While the first nut of a heatsink is tightened, a latch at each corner keeps the far side from lifting, with up to 40 N at the middle of its hook. Its pivot is a 1.75 mm groove in a plastic holder, running lengthwise; the datum is the point on that axis beside the nut, with y toward the heatsink's middle. The catch lies 9.8 mm below, from y -7.7 to -5.8, takes a 1.5 mm hook and is cleared by 3.5 mm of outboard movement. The way down is a notch in the base, 5.2 mm wide, outside y -2.5. The nut's axis is 7 mm outboard; the driver must be barred until the latch is set. The holder has stops 25 degrees apart, with a ridge for a sprung leg at y 7, and a slot for a tip at y -3, 3.2 mm from the axis. When set, the latch must stay within 21.8 mm above and 17.2 mm outboard. Two go on each of 30,000 heatsinks, 60,000 a year.

Hook, lever and spring can all be one bent wire, so I use 1.5 mm stainless spring steel, 301, formed from coil on a CNC bender. The hook's load acts about 4.3 mm beyond the notch's edge, where the pivot bears on the base: 40 x 4.3 / 0.33 gives some 520 MPa, low for spring wire.

With the hook 9.8 mm below the pivot, the 25 degree swing moves it 4.1 mm outboard. The shank slopes at 55 degrees, out through the notch and back under the base to the catch.

Above the pivot, a finger loop reaches 25 mm. Set, it leans 52 degrees above outboard, leaves the driver free and stays 20.5 mm high. Released, it stands over the nut and bars the driver.

The loop is formed about 2 mm closed, so its rear leg and tip pinch the holder and press the leg against the ridge. The program draws it spread, as it sits on the holder; the bender must close the bend at the bottom of the rear leg 1 degree further than drawn, and the two at the top of the loop 3 degrees each. Most bends have a 2.25 mm centreline radius; one at the top of the loop is 5.5 mm.

The part in OpenSCAD (millimetres):

```openscad
// Right wire, drawn as it sits on the holder, with its loop spread; it is formed about 2 mm closed.

$fn = 96;

WIRE_D = 1.5;
WIRE_R = 2.25;
LOOP_R = 5.5;
LOOP_REACH = 25;
LOOP_ANGLE = 52;
LOOP_FRONT = -7;
LOOP_REAR = 7;
LOOP_LEAN = 0.9;
FOOT_DROP = 9.8;
FOOT_END = -7.7;
SHANK_Y = -8.3;
SHANK_ANGLE = 55;
TIP_REACH = 3.2;
TIP_ANGLE = 77;
TIP_END = -3;
WIRE_RADII = [WIRE_R, WIRE_R, WIRE_R, WIRE_R, LOOP_R, WIRE_R];

function polar(radius, angle) = radius * [cos(angle), sin(angle)];

function unit(v) = v / norm(v);

// Foot, shank, pivot, finger loop and tip, from the pivot's axis; hand is 1 for right, -1 for left.
function wire_points(hand) =
    let (
        top = polar(LOOP_REACH, LOOP_ANGLE),
        tip = polar(TIP_REACH, TIP_ANGLE),
        heel = SHANK_Y + FOOT_DROP / tan(SHANK_ANGLE)
    )
    [
        [0, FOOT_END, -FOOT_DROP],
        [0, heel, -FOOT_DROP],
        [0, SHANK_Y, 0],
        [0, LOOP_REAR, 0],
        [hand * top.x, LOOP_REAR - LOOP_LEAN, top.y],
        [hand * top.x, LOOP_FRONT, top.y],
        [hand * tip.x, LOOP_FRONT, tip.y],
        [hand * tip.x, TIP_END, tip.y]
    ];

// An arc that rounds one corner, as [position, direction] pairs.
function corner_arc(before, corner, after, radius) =
    let (
        d_in = unit(corner - before),
        d_out = unit(after - corner),
        angle = acos(d_in * d_out),
        inward = unit(d_out - d_in * (d_in * d_out)),
        arc_start = corner - d_in * radius * tan(angle / 2),
        steps = ceil($fn * angle / 360)
    )
    [for (i = [0 : steps])
        let (a = angle * i / steps)
        [
            arc_start + radius * (d_in * sin(a) + inward * (1 - cos(a))),
            d_in * cos(a) + inward * sin(a)
        ]
    ];

// Straight runs through the points, with an arc at each inner corner.
function rounded_path(points, radii) =
    let (last = len(points) - 1)
    [
        [points[0], unit(points[1] - points[0])],
        for (i = [1 : last - 1])
            each corner_arc(points[i - 1], points[i], points[i + 1], radii[i - 1]),
        [points[last], unit(points[last] - points[last - 1])]
    ];

// Turns the vector u, square to d_in, along with the path, so that the wire doesn't twist.
function carry(u, d_in, d_out) =
    u - (d_in + d_out) * (u * d_out) / (1 + d_in * d_out);

// Round wire along a path that starts square to the x axis.
module sweep_circle(d, path) {
    n = $fn;
    count = len(path);

    vertices = [
        for (i = 0, u = [1, 0, 0];
             i < count;
             i = i + 1, u = i < count ? carry(u, path[i - 1][1], path[i][1]) : u)
            let (v = cross(path[i][1], u))
            for (j = [0 : n - 1])
                path[i][0] + d / 2 * (u * cos(360 * j / n) + v * sin(360 * j / n))
    ];

    faces = [
        [for (j = [0 : n - 1]) j],
        for (i = [0 : count - 2], j = [0 : n - 1])
            let (
                a = i * n + j,
                b = i * n + (j + 1) % n
            )
            each [[a, a + n, b + n], [a, b + n, b]],
        [for (j = [n - 1 : -1 : 0]) (count - 1) * n + j]
    ];

    polyhedron(points = vertices, faces = faces, convexity = 6);
}

hand = 1;

points = wire_points(hand);
path = rounded_path(points, WIRE_RADII);

sweep_circle(WIRE_D, path);
```
